The robot car that uses this tyre steers by driving its two sides at different speeds, so the tyres scrub sideways in every turn. Datum: the wheel's middle plane.

- The axle must stand 32 mm above the floor.
- The rim has two seats 48 mm in diameter, 8.2 to 11.1 mm either side of the middle. Each lies between an inner rib and an outer lip, both 50 mm across; the lip ends at 12.5 mm.
- Inboard, screw ends stand 14.5 mm from the middle plane. Outboard the car's overall width of 142 mm leaves 12.5 mm.
- Each tyre carries 4 N and passes on up to 0.1 N m.
- It should grip hard indoor floors, and be fitted by hand without glue.
- 120,000 are needed each year.

Grip on smooth floors and a stretch fit both point to natural rubber, compression moulded. Four mould segments form the tread, and the tyre is stripped off a core ring.

The outside is 64 mm and the width 25 mm, which leaves 2 mm to the screw ends. The tread is crowned: its edges are 2.2 mm lower in radius than the middle, and the shoulders are rounded. With little load on the edges, the tyre scrubs more easily in a turn.

The beads are 46.4 mm in bore and stretch by 3% on the 48 mm seats, so they grip without glue. Passing the 50 mm lip takes 8%, which hands can manage. Recesses in the sides take the lips.

At 4 N no air pressure is needed. The tyre is hollow, with a 2.8 mm tread on sidewalls of about 2.6 mm, which saves rubber and lets it give a little. Seven grooves 0.9 mm deep run round it, and 32 zigzag cuts 0.7 mm deep cross them.

The part in CadQuery (millimetres):

```python
"""Tyre."""

import cadquery as cq

TYRE_D, TYRE_W = 64, 25
RIM_D = 50
LIP_T = 1.3
SEAT_D = 48
BEAD_Z = 8.2
CROWN_DROP, SHOULDER_R, TYRE_WALL = 2.2, 2, 2.8
BEAD_STRETCH = 1.6  # the tyre's bores are so much under the rim's seats and lips
GROOVES = [(1.8, 0), (0.9, 4.1), (0.9, 7.8), (0.6, 11)]  # width, distance from the middle
GROOVE_DEPTH = 0.9
SIPES, SIPE_W, SIPE_DEPTH = 32, 0.8, 0.7
SIPE_PATH = [(2, -13), (-1.6, -4.1), (1.6, 4.1), (-2, 13)]  # along the tread, across it


def both(points):
    """Points and their mirror images across the centre line."""
    return [(x, s * y) for x, y in points for s in ((1, -1) if y else (1,))]


def under_tread(depth, half_width):
    """Section of all that lies depth under the tread's crown."""
    r, bead = TYRE_D / 2 - depth, (SEAT_D - BEAD_STRETCH) / 2
    edge = r - CROWN_DROP * (2 * half_width / TYRE_W) ** 2
    outline = (
        cq.Workplane("XY")
        .moveTo(edge, -half_width)
        .threePointArc((r, 0), (edge, half_width))
        .lineTo(bead, half_width)
        .lineTo(bead, -half_width)
        .close()
    )
    return cq.Sketch().face(outline.val())


def revolved(section):
    """Solid of a section (radius, height) turned about the Z axis."""
    return cq.Workplane("XZ").placeSketch(section).revolve(360, (0, 0, 0), (0, 1, 0))


face, lip, seat = TYRE_W / 2, (RIM_D - BEAD_STRETCH) / 2, (SEAT_D - BEAD_STRETCH) / 2
inner = face - TYRE_WALL + 0.2

grooves = cq.Sketch()
for width, z in both(GROOVES):
    grooves = grooves.push([(TYRE_D / 2, z)]).rect(2 * TYRE_WALL, width).reset()
grooves = grooves.face(under_tread(GROOVE_DEPTH, face), mode="s")

hollow = under_tread(TYRE_WALL, inner).vertices(">X").fillet(0.8).reset()
for s in (1, -1):
    bead = [(seat, BEAD_Z), (RIM_D / 2, BEAD_Z), (RIM_D / 2 + 1, inner), (seat, inner)]
    points = [(r, s * z) for r, z in bead[::s]]
    hollow = hollow.polygon([*points, points[0]], mode="s")

sipe = (
    cq.Workplane("YZ")
    .workplane(offset=TYRE_D / 2 + 1)
    .polyline([(u + SIPE_W / 2, z) for u, z in SIPE_PATH] + [(u - SIPE_W / 2, z) for u, z in SIPE_PATH[::-1]])
    .close()
    .extrude(-TYRE_WALL - 1)
    .cut(revolved(under_tread(SIPE_DEPTH, face + 1)))
)

section = under_tread(0, face).vertices(">X").fillet(SHOULDER_R).reset()
section = section.face(hollow, mode="s").face(grooves, mode="s")
for s in (1, -1):  # room for the rim's lips
    rebate = [(seat, face - LIP_T - 0.1), (lip, face - LIP_T), (lip, face - 0.3), (RIM_D / 2 + 0.3, face), (seat, face)]
    points = [(r, s * z) for r, z in rebate[::s]]
    section = section.polygon([*points, points[0]], mode="s")

sipes = cq.Workplane("XY").newObject(
    [sipe.rotate((0, 0, 0), (0, 0, 1), (i + 0.5) * 360 / SIPES).val() for i in range(SIPES)]
)
tyre = revolved(section).cut(sipes)

result = tyre
```
